- Holds one pivot of a cabinet door; one is needed above the door and one below, so 600 a year.
- The pivot is a bought shoulder screw: shoulder 5 mm in diameter and 6 mm long, then an M4 thread 8 mm long. It is put in from the door's side.
- The pivot's axis is vertical, 8 mm behind the outer face of the cabinet's 1.52 mm steel side and 14 mm from the rear edge of the door opening.
- The face under the shoulder stands 1 mm inside the opening's upper or lower edge, and the door's edge runs 1 mm from it.
- The door weighs 2.2 kg, with its centre 168 mm from the axis. The pivots are 408 mm apart.
- Site conditions: damp and dusty.

The load is small: 22 N of weight, and 22 × 168 / 408 = 9 N sideways at each pivot. What the lug really has to provide is a sound thread and a square seat for the shoulder.

I take 6.35 mm S235 plate, which gives the M4 thread nine turns. The cabinet's own 1.52 mm sheet would give two. The lug is a small rectangle, 28 mm along the sheet and 15.5 mm deep. Its straight edge lies 6.5 mm from the thread's axis, exactly the distance to the sheet's inner face, so it is simply set against the sheet and welded along 28 mm.

The two free corners are rounded to 4 mm. The outline is laser cut and the thread drilled and tapped in a jig. It is symmetrical, so the same piece serves above and below.

The part in FreeCAD (millimetres):

```python
"""Hinge lug. Origin on the door's axis; its edge at -x is welded to the shell."""

import FreeCAD as App
import Part
from FreeCAD import Vector

SKIN = 1.52
PLATE = 6.35
HINGE_IN = 8

eye = Part.makeBox(9 - (SKIN - HINGE_IN), 28, PLATE, Vector(SKIN - HINGE_IN, -14, 0))
corners = [e for e in eye.Edges if e.CenterOfMass.x > 8.99 and abs(e.CenterOfMass.y) > 13.99]
eye = eye.makeFillet(4, corners)
eye = eye.cut(Part.makeCylinder(4 / 2, PLATE + 2, Vector(0, 0, -1)))

result = eye
Part.show(result)
```
